Two plastic shells enclose the electronics of an outdoor charger. This ring seals the seam between them.

- It lies in a groove 3.4 mm wide and 3.2 mm deep. A ridge on the other shell, 1.4 mm wide, stops 1.9 mm above the groove's floor.
- Groove centre line, right half, as x, y and corner radius: (15.1, 12.1, R20.4), (43.2, 31.4, R6.6), (43.2, 45.3, R5.8), (63.4, 45.3, R6.6), (72.7, 51.7, R10.4), (72.7, 223.4, R10.4). The left half mirrors it about x = 0.
- The nearest screws across the top edge are 157 mm apart, so the shells can press only lightly there.
- IP54, -30 to +40 °C outside, warmer within.
- 100,000 a year, laid in by hand.

Light pressure over a 157 mm span rules out solid rubber, which would bow the shells. Closed-cell EPDM sponge yields easily and still keeps water out.

The sheet is 3 mm thick. Pressed to 1.9 mm it loses 1.1 mm, or 37%, which leaves some squeeze if the seam opens a little. The ring is 3 mm wide and so has 0.2 mm of play a side in the groove, enough to lay it in without stretching.

It is cut in one piece with a steel-rule die, so there is no joint to leak. A web as wide as the sheet is thick is the narrowest that I want to cut this way. The outline simply follows the groove.

The model, in CadQuery:

```python
"""Gasket."""

import cadquery as cq
from math import cos, radians, tan

KEEL_Y = -7.5
KEEL_ANGLE = 34.5
SHELL_HALF = 72.3
SHELL_TOP = 223
SHELL_FOOT = 12.5
SHELL_INSET = 8
SEAL_AT = 0.4
GASKET = 3
NOTCH_X, NOTCH_Y, NOTCH_R = 49, 39.5, 6.2  # a screw in a notch on each side of the socket keeps the seam shut against the plug's pull


def slope(angle):
    return tan(radians(angle))


def mirrored(*right):
    return [*right, *[(-c[0], *c[1:]) for c in right[::-1] if c[0]]]


def keel_y(x, inset):
    return KEEL_Y + abs(x) * slope(KEEL_ANGLE) + inset / cos(radians(KEEL_ANGLE))


def keel_x(y, inset):
    return (y - keel_y(0, inset)) / slope(KEEL_ANGLE)


def shell_corners(by):
    """The module's outline, grown all round."""
    half, foot, inset = SHELL_HALF + by, SHELL_FOOT - by, SHELL_INSET - by
    side, roof = NOTCH_X - NOTCH_R + by, NOTCH_Y + NOTCH_R - by
    notch = [(side, keel_y(side, inset), NOTCH_R + by), (side, roof, NOTCH_R - by), (keel_x(roof, inset), roof, NOTCH_R + by)]
    return mirrored((keel_x(foot, inset), foot, 20 + by), *notch, (half, keel_y(half, inset), 10 + by), (half, SHELL_TOP + by, 10 + by))


def shell_plate(by):
    """The outline as a plate of the gasket's thickness, each corner rounded by its own radius."""
    corners = shell_corners(by)
    plate = cq.Workplane("XY").polyline([c[:2] for c in corners]).close().extrude(GASKET)
    for x, y, r in corners:
        plate = plate.edges("|Z").edges(cq.selectors.NearestToPointSelector((x, y, GASKET / 2))).fillet(r)
    return plate


result = shell_plate(SEAL_AT + GASKET / 2).cut(shell_plate(SEAL_AT - GASKET / 2))
```
